Design the support for a mobile robot's controller and loudspeaker. It lies on the flat top of a caster's seat, 140 mm lengthwise by 96 mm across. The datum is the middle of that top.

Needs:
1. Fix to four M5 threads in the seat, at ±50 mm lengthwise and ±18 mm across.
2. Controller: 600 g, 116 × 128 mm, with its middle 38 mm ahead and 15 mm outboard. Four M3 holes, 104 mm apart lengthwise and 116 mm across. Air must reach its underside.
3. Loudspeaker: 35 g, 40 mm across, with its middle 45 mm behind and 27 mm outboard. Two M3 holes, 56 mm apart across.
4. Room: 102 mm ahead, 86 mm outboard, 60 mm inboard, 75 mm behind.
5. The robot jolts over floor joints. Dry indoor air.
6. 2,000 a year.

Everything sits on one level, so the tray is a flat sheet, laser-cut with all its holes in one go and never bent. It is 2 mm galvanised steel, which takes clinched parts and needs no paint indoors.

The sheet measures 166 × 134 mm. It ends 99 mm ahead and 82 mm outboard, inside the room given, and leaves 9 mm from the controller's hole centres to the edge. It overhangs the seat by 29 mm in front and 34 mm outboard; with 600 g on four points, 2 mm is ample there.

Six 4.2 mm holes take clinched M3 standoffs, four for the controller and two for the loudspeaker. They lift the controller off the sheet, so air passes beneath it. They also clear the heads of the M5 screws, two of which lie under the controller and one under the loudspeaker. The tray is therefore screwed down first, and the controller and loudspeaker go on afterwards.

The part in FreeCAD (millimetres):

```python
"""Controller tray. The middle of the seat's top is at (-285, -200, 0); x points ahead, -y outboard and z up."""

import FreeCAD as App
import Part
from FreeCAD import Vector

RIGHT = -1
BOTH = (1, -1)
CLEAR = {3: 3.4, 4: 4.5, 5: 5.5, 6: 6.6, 8: 9, 12: 13.5}
REAR_CASTER_X = -285
CASTER_Y = 200
TRAY_X0, TRAY_X1, TRAY_Y0, TRAY_Y1, TRAY_T = -352, -186, 148, 282, 2
CONTROLLER_X = -247
CONTROLLER_L = 116
CONTROLLER_W = 128
EAR_IN = 6
SPEAKER_X = -330
SPEAKER_FIX = 28


def four(dx, dy):
    return [(a * dx, b * dy) for a in BOTH for b in BOTH]


TRAY_Y = (TRAY_Y0 + TRAY_Y1) / 2
TRAY_FIX = four(50, 18)
CONTROLLER_FIX = four(CONTROLLER_L / 2 - EAR_IN, CONTROLLER_W / 2 - EAR_IN)
CONTROLLER_HOLES = [(CONTROLLER_X + x, y - TRAY_Y) for x, y in CONTROLLER_FIX]
SPEAKER_HOLES = [(SPEAKER_X, -TRAY_Y - 12 + k * SPEAKER_FIX) for k in BOTH]


def rounds(d, z0, z1, points):
    """Cylinders square to the plane, one at each point."""
    return [Part.makeCylinder(d / 2, z1 - z0, Vector(x, y, z0)) for x, y in points]


CLINCH_HOLE = {3: 4.2, 4: 5.4, 5: 6.4}
TRAY_HOLES = [(x + REAR_CASTER_X, RIGHT * (y + CASTER_Y)) for x, y in TRAY_FIX]
standoffs = CONTROLLER_HOLES + SPEAKER_HOLES

sheet = Part.makeBox(TRAY_X1 - TRAY_X0, TRAY_Y1 - TRAY_Y0, TRAY_T, Vector(TRAY_X0, RIGHT * TRAY_Y1, 0))
sheet = sheet.makeFillet(5, [e for e in sheet.Edges if e.BoundBox.ZLength > TRAY_T / 2])
sheet = sheet.cut(rounds(CLEAR[5], 0, TRAY_T, TRAY_HOLES))
sheet = sheet.cut(rounds(CLINCH_HOLE[3], 0, TRAY_T, standoffs))

result = sheet
Part.show(result)
```
